A quadcopter's lithium cell needs a case that an owner can slide in and out; this is its lower half. 60,000 a year. Millimetres; y toward the tail, z from the ground.

- Bay: floor z 13, sides x ±13.9, widening 0.6° upward. The pack's nose stops at y -21; its tail stays within y 41 and follows the body's, which curves forward by 1.4 at x ±14.5.
- A permanent lid lands at z 23. Its sprung tongue, 16 wide at the tail, needs 1.35 of downward stroke.
- Cell: soft pouch, 25 x 42 x 8 with the protection circuit at its nose end, centred at y 5.8. It must not shift.
- Contact socket in the nose: 8 wide, 5 high below the lid, with a flange 10 wide and 1.0 thick, 1.05 behind the nose face.
- Charge board: 25 wide, y 28.4 to 38.85, underside z 14.8, 0.8 thick, its corners rounded to 1.0. It carries a USB micro-B socket (7.5 x 2.45, mouth y 39.55) and a lamp at x 6.6.

The bay leaves little beyond the cell's 25 mm, so the walls are thin: 0.95 mm of ABS, moulded, with 0.6° of draft that matches the bay's own. That leaves about 0.15 mm each side for sliding and 0.3 mm beside the pouch.

Tape holds the cell to the floor, and low stops 0.5 mm from each end catch it in a crash. The rear one also keeps the charge board from moving forward, and four short posts carry that board at z 14.8.

At the nose, two cheeks trap the socket's flange, so the push of plugging in goes into the tray and not into the solder joints. The wall is notched there for the socket. A second notch, 1.35 mm deep at the tail, gives the tongue its stroke and then stops it.

A slide forms the USB opening and the lamp's hole. The lid is welded on, so the rim has a small rebate inside to take the melt. A bevel under the nose helps the pack into the bay.

The model, in FreeCAD:

```python
"""Battery tray."""

import math

import FreeCAD as App
import Part
from FreeCAD import Vector

DRAFT = 0.6
WALL = 1.0
THIN = 0.95
SLIP = 0.1  # play between mouldings that don't move
CREASE_X = 14.5
TAIL_Y = 41
CROWN = 1.4
END_R = CREASE_X**2 / (2 * CROWN) + CROWN / 2  # the tail's curve in plan
FLOOR_Z = 12
DECK_Z = FLOOR_Z + WALL
PACK_X, PACK_Y, PACK_TOP, PACK_R = 13.85, -21, 24.0, 1.5
LID_T, NOSE_RAMP = 1.0, (1.5, 0.5)
LID_Z = PACK_TOP - LID_T
TRAP_W = 0.25
TRAP_H = 0.25
CELL_W = 25
CELL_L = 42
CELL_Y = 5.8
CELL_Z, CELL_PLAY, CELL_STOP_H = DECK_Z + THIN, 0.5, 2.8
LATCH_X = 8
LATCH_SLOT = 1.0
LATCH_STROKE, SHUT_OFF = 1.35, 3  # the tongue lands on the tray's tail; lean of steel that shuts on steel
CONTACT_Z = 20.5
SOCKET_W = 8
SOCKET_FLANGE = 1.0
SOCKET_H = 2 * (LID_Z - CONTACT_Z)
BOARD_T = 0.8
CHARGE_Z = 14.8
CHARGE_FRONT = 28.4
CHARGE_TOP = CHARGE_Z + BOARD_T
CHARGE_POSTS, POST_D = [(-10.4, 36.8), (10.4, 36.8)], 1.6
CHARGE_LAMP = (6.6, 37.2)
LAMP_HOLE = 1.2
USB_SIZE = (7.5, 5, 2.45)
USB_Y = 39.55
USB_PLAY = 0.3


def lean(height, angle):
    """How far a drafted wall moves sideways over a height."""
    return height * math.tan(math.radians(angle))


def pack_plan(inset, z):
    """The pack's outline at z, moved inwards by inset."""
    x, y, r = PACK_X - inset, PACK_Y + inset, PACK_R - inset
    end_y, end_r = TAIL_Y - SLIP - END_R, END_R - inset
    side_y = end_y + math.sqrt(end_r**2 - x**2)
    k = r * (1 - math.sqrt(0.5))
    return Part.Wire([
        Part.LineSegment(Vector(-x + r, y, z), Vector(x - r, y, z)).toShape(),
        Part.Arc(Vector(x - r, y, z), Vector(x - k, y + k, z), Vector(x, y + r, z)).toShape(),
        Part.LineSegment(Vector(x, y + r, z), Vector(x, side_y, z)).toShape(),
        Part.Arc(Vector(x, side_y, z), Vector(0, end_y + end_r, z), Vector(-x, side_y, z)).toShape(),
        Part.LineSegment(Vector(-x, side_y, z), Vector(-x, y + r, z)).toShape(),
        Part.Arc(Vector(-x, y + r, z), Vector(-x + k, y + k, z), Vector(-x + r, y, z)).toShape(),
    ])


def tray_notches():
    notches = []
    for y, width, depth in ((PACK_Y + 0.4, SOCKET_W + SLIP, SOCKET_H), (TAIL_Y - 0.8, 2 * LATCH_X + 0.8, LATCH_STROKE)):
        plans = []
        for z, grow in ((LID_Z - depth, 0), (LID_Z + 1, lean(depth + 1, SHUT_OFF))):
            dx, dy = width / 2 + grow, 1 + grow
            plans.append(Part.makePolygon([
                Vector(-dx, y - dy, z), Vector(dx, y - dy, z), Vector(dx, y + dy, z),
                Vector(-dx, y + dy, z), Vector(-dx, y - dy, z),
            ]))
        notches.append(Part.makeLoft(plans, True, True))
    return notches


def on_rim(outer, inner, depth):
    """A strip to cut from the top of the tray's rim, between two insets; it stops short of the socket and the latch."""
    up = Vector(0, 0, depth)
    ridge = Part.Face(pack_plan(outer, LID_Z - depth)).extrude(up)
    ridge = ridge.cut(Part.Face(pack_plan(inner, LID_Z - depth)).extrude(up))
    for y, width in ((PACK_Y, SOCKET_W + 2 * WALL), (TAIL_Y, 2 * (LATCH_X + LATCH_SLOT + SLIP))):
        ridge = ridge.cut(Part.makeBox(width, 4 * PACK_R, 2, Vector(-width / 2, y - 2 * PACK_R, LID_Z - 1)))
    return ridge


def flash_trap(overrun=0.0):
    """The rebate in the rim's inner edge that takes the weld's melt."""
    return on_rim(THIN - TRAP_W, THIN + overrun, TRAP_H)


def charge_windows(reach):
    """The openings for the USB plug and the charge lamp in the tray's tail."""
    y = USB_Y - 0.4
    width, height = USB_SIZE[0] + 2 * USB_PLAY, USB_SIZE[2] + 2 * USB_PLAY
    plug = Part.makeBox(width, reach, height, Vector(-width / 2, y, CHARGE_TOP - USB_PLAY))
    plug = plug.makeFillet(0.8, [e for e in plug.Edges if e.BoundBox.YLength > reach / 2])
    lamp = Part.makeCylinder(
        LAMP_HOLE / 2, reach, Vector(CHARGE_LAMP[0], y, CHARGE_TOP + LAMP_HOLE / 2), Vector(0, 1, 0)
    )
    return [plug, lamp]


wall_y, cheek_x = PACK_Y + THIN, SOCKET_W / 2 + SLIP


def cheek_plan(inset, z):
    """The right cheek's L at z, moved inwards by inset, which also rounds its inner corner."""
    x0, x1 = cheek_x + inset, cheek_x + SOCKET_FLANGE + 1.2 - inset
    y0, y1 = wall_y - 0.3 + inset, wall_y - 0.3 + SOCKET_FLANGE + 1.65 - inset
    x, y = cheek_x + SOCKET_FLANGE, wall_y - 0.3 + SOCKET_FLANGE + 0.55
    k = inset * math.sqrt(0.5)
    points = [
        Vector(x + inset, y, z), Vector(x + inset, y0, z), Vector(x1, y0, z), Vector(x1, y1, z),
        Vector(x0, y1, z), Vector(x0, y + inset, z), Vector(x, y + inset, z),
    ]
    edges = [Part.LineSegment(a, b).toShape() for a, b in zip(points, points[1:])]
    edges.append(Part.Arc(points[-1], Vector(x + k, y + k, z), points[0]).toShape())
    return Part.Wire(edges)


notches, windows, trap = tray_notches(), charge_windows(3), flash_trap(SLIP)
outer = Part.makeLoft([pack_plan(lean(LID_Z - DECK_Z, DRAFT), DECK_Z), pack_plan(0, LID_Z)], True, True)
inner = Part.makeLoft([pack_plan(THIN + lean(LID_Z - CELL_Z, DRAFT), CELL_Z), pack_plan(THIN, LID_Z)], True, True)
tray = outer.cut(inner)

# Cheeks that take the socket's flange
cheek_h = LID_Z - CELL_Z - 1
cheek = Part.makeLoft(
    [cheek_plan(0.002, CELL_Z), cheek_plan(lean(cheek_h, DRAFT), CELL_Z + cheek_h)], True, True
)
fittings = [cheek, cheek.mirror(Vector(0, 0, 0), Vector(1, 0, 0))]

# The cell's stops, of which the rear one also holds the charge board, and that board's rests
fittings.append(Part.makeBox(
    CELL_W - 6, THIN, CELL_STOP_H, Vector(-(CELL_W - 6) / 2, CELL_Y + CELL_L / 2 + CELL_PLAY, CELL_Z)
))
for side in (-1, 1):
    fittings.append(Part.makeBox(
        THIN, CELL_Y - CELL_L / 2 - CELL_PLAY - wall_y + 0.3, CELL_STOP_H,
        Vector(side * (CELL_W / 2 - 1.8) - THIN / 2, wall_y - 0.3, CELL_Z),
    ))
for x, y in CHARGE_POSTS + [(0, CHARGE_POSTS[0][1]), (0, CHARGE_FRONT + POST_D)]:
    fittings.append(Part.makeCylinder(POST_D / 2, CHARGE_Z - CELL_Z, Vector(x, y, CELL_Z)))
tray = tray.multiFuse(fittings).removeSplitter()

# Notches for the socket and for the latch's stroke, the charge port, and a lead-in under the nose
for tool in notches + windows + [trap]:
    tray = tray.cut(tool)
ramp = Part.makePolygon([
    Vector(-PACK_X, PACK_Y, DECK_Z),
    Vector(-PACK_X, PACK_Y + WALL, DECK_Z),
    Vector(-PACK_X, PACK_Y, DECK_Z + NOSE_RAMP[1]),
    Vector(-PACK_X, PACK_Y, DECK_Z),
])
tray = tray.cut(Part.Face(ramp).extrude(Vector(2 * PACK_X, 0, 0)))

result = tray.removeSplitter()
Part.show(result)
```
